- Closes the bore of a sprung ball that holds a gearbox's range shaft in three positions, and backs up its spring.
- Distances are from the shaft's axis, outward along the bore. The spring rests on the ball at 22 mm. The bore is 8.2 mm wide out to the tapped part.
- The cover's outer face is at 39 mm. From there M12 x 1 is tapped 11 mm deep. Its 11 mm drilling goes 13 mm deep and ends in a 118° cone.
- Spring: 7.9 mm outside, 19.7 mm free, 32.8 N/mm.
- Wanted: 120 N, with nothing to adjust at assembly. The ball lifts 1.2 mm between positions.
- Splash oil inside, weather outside.
- 1,500 a year.

120 N takes 3.7 mm of squeeze, so the spring must be 16 mm long and its seat 38 mm from the shaft's axis. That is only 1 mm inside the cover's face, so the plug is hollow: an 8.2 mm bore takes the spring, under a closed end 3 mm thick.

Nothing may need adjusting, so the plug is screwed home on a fixed stop. Its plain nose, 10.6 mm across, passes the thread and seats on the drilled cone with a matching 118° end. The plug is 15.6 mm long and stands 2 mm proud when seated. Between positions the spring rises to (3.7 + 1.2) x 32.8, about 160 N, which the thread hardly notices.

A screwdriver slot 2 mm wide and 1.5 mm deep turns it. Free-cutting steel 11SMnPb30 is turned from bar, the slot is milled, and zinc plating protects the end outside. Thread-locker keeps it tight.

CAD program (FreeCAD, mm):

```python
"""Range plug. Hollow toward -z, where its nose seats in the cover; a screwdriver slot lies in its closed end.
z = 0 is the closed end's outer face, 41 mm from the shaft's axis when seated; +z points outward."""

from math import radians, tan
import FreeCAD as App
import Part
from FreeCAD import Vector

BALL_BORE = 8.2
PORT_PITCH = 1
PORT_DEPTH = 13
RANGE_PLUG_D, RANGE_PLUG_L, RANGE_PLUG_END, RANGE_PLUG_PROUD, RANGE_PLUG_SLOT = 12, 11, 3, 2, (2, 1.5)  # M12x1, hollow for the spring
RANGE_NOSE_D, RANGE_NOSE_L, RANGE_NOSE_CONE = 10.6, 4.6, 118  # the plug's plain nose is tightened on the cone that the tap drill leaves
RANGE_CORE_R, RANGE_NOSE_SLOPE, RANGE_TIP = (RANGE_PLUG_D - PORT_PITCH) / 2, tan(radians(RANGE_NOSE_CONE / 2)), RANGE_PLUG_L + RANGE_NOSE_L
RANGE_APEX = RANGE_PLUG_PROUD + PORT_DEPTH + RANGE_CORE_R / RANGE_NOSE_SLOPE  # from the plug's closed end
RANGE_PLUG_FLANK = [((RANGE_APEX - RANGE_TIP) * RANGE_NOSE_SLOPE, -RANGE_TIP), (RANGE_NOSE_D / 2, RANGE_NOSE_D / 2 / RANGE_NOSE_SLOPE - RANGE_APEX),
                    (RANGE_NOSE_D / 2, -RANGE_PLUG_L), (RANGE_PLUG_D / 2, (RANGE_PLUG_D - RANGE_NOSE_D) / 2 - RANGE_PLUG_L), (RANGE_PLUG_D / 2, 0)]


def turned(*points):
    """Revolves an outline of (radius, height) points about z."""
    outline = [Vector(r, 0, z) for r, z in points]
    face = Part.Face(Part.makePolygon(outline + outline[:1]))
    return face.revolve(Vector(0, 0, 0), Vector(0, 0, 1), 360)


bore = Part.makeCylinder(BALL_BORE / 2, RANGE_TIP, Vector(0, 0, -RANGE_PLUG_END), Vector(0, 0, -1))
slot = Part.makeBox(2 * RANGE_PLUG_D, RANGE_PLUG_SLOT[0], RANGE_PLUG_SLOT[1],
                    Vector(-RANGE_PLUG_D, -RANGE_PLUG_SLOT[0] / 2, -RANGE_PLUG_SLOT[1]))
plug = turned((0, 0), (0, -RANGE_TIP), *RANGE_PLUG_FLANK).cut(bore).cut(slot)

result = plug
Part.show(result)
```
